When a porthole's lid is shut, this ring keeps out sea water at 18 kPa; owners renew it by hand without touching the glass, and 2,000 a year are needed for sun and salt. Take the edge of the lid's skirt as datum: the skirt is 223 mm inside and 229 mm outside, with a groove 1 mm deep from 2 to 4.5 mm in, and the glass lies 5.5 mm in, with a 190 mm view to keep clear. A steel tube, 201 mm inside and 207 mm outside with a rounded end, comes level with the datum when the lid is shut, and the clamps and hinge offer about 1,300 N in all to seal against it.

The force is the limit: 1,300 N round a 641 mm seal line is only 2 N per mm. A solid pad would be stiff, so the section is hollow. The tube's end meets a skin 3 mm thick over a hollow 5 mm wide, and by estimate that force squeezes it 1.5 mm. The free face therefore stands 1.5 mm beyond the datum. The pressure also pushes the hollow's two legs onto the glass.

The hollow is open towards the glass, so the ring can be moulded in one piece in EPDM of 60 Shore A, which stands sun and salt.

A barb snaps into the skirt's groove and lets go when pulled. The heel is made 0.5 mm oversize on the radius to sit tight, and a flange of rubber covers the skirt's edge. The bore at the glass is 190 mm, level with the view. A thin lip reaches 3.5 mm past the face into the tube.

The part in OpenSCAD (millimetres):

```openscad
// Gasket. It snaps into the skirt in front of the pane, covers the skirt's edge and seals on the rim; its lip enters the bore.

$fn = 360;

PLATE_T = 3;
SPIGOT_D = 207;
RIM_H = 6;
BORE_R = SPIGOT_D / 2 - PLATE_T;
LID_D = 229;
LID_Z = 6;
LID_H = 18;
LID_T = 3;
PANE_Z = 11.5;
GASKET_BORE = 190;
LIP_R = 96;
LIP_H = 3.5;
LIP_W = 1.5;
// the rim presses the gasket's skin into a hollow; its heel is tight in the skirt
SQUEEZE = 1.5;
HOLLOW_W = 5;
SKIN_T = 3;
HEEL_TIGHT = 0.5;
CATCH_Z = 2;
CATCH_W = 2.5;
BARB_H = 0.8;

face = RIM_H - SQUEEZE - LID_Z;
seat = PANE_Z - LID_Z;
edge = LID_D / 2 - 0.5;
wall = LID_D / 2 - LID_T + HEEL_TIGHT;
tip = face - LIP_H;
barb = [[wall, CATCH_Z], [wall + BARB_H, CATCH_Z], [wall + BARB_H, CATCH_Z + 1], [wall, CATCH_Z + CATCH_W]];

function xy(p) = [p.x, p.y];

// Arc of radius r that rounds the corner p between its neighbours a and b
function fillet(a, p, b, r, steps = 16) =
    let (
        u = (a - p) / norm(a - p),
        v = (b - p) / norm(b - p),
        half = acos(u * v) / 2,
        c = p + (u + v) / norm(u + v) * r / sin(half),
        start = p + u * r / tan(half) - c,
        from = atan2(start.y, start.x),
        sweep = sign(cross(v, u)) * (180 - 2 * half)
    )
    [for (i = [0 : steps]) c + r * [cos(from + sweep * i / steps), sin(from + sweep * i / steps)]];

// Polygon of [x, y] points; a third value is the corner's fillet radius
module filleted_polygon(points) {
    n = len(points);
    polygon([
        for (i = [0 : n - 1])
            let (p = points[i])
            each len(p) == 3
                ? fillet(xy(points[(i + n - 1) % n]), xy(p), xy(points[(i + 1) % n]), p[2])
                : [p]
    ]);
}

module hollow() {
    translate([BORE_R + PLATE_T / 2, face + SKIN_T + LID_H / 2])
        offset(r = 1.5, $fn = 96)
            offset(delta = -1.5)
                square([HOLLOW_W, LID_H], center = true);
}

module gasket() {
    rotate_extrude()
        difference() {
            filleted_polygon([
                [edge, face, 1], [edge, 0], [wall, 0], each barb, [wall, seat], [GASKET_BORE / 2, seat],
                [LIP_R, tip, 0.6], [LIP_R + LIP_W, tip, 0.6],  // the lip's tip
                [BORE_R - 0.5, face, 1]  // both ends of the sealing face have the same fillet
            ]);
            hollow();
        }
}

gasket();
```
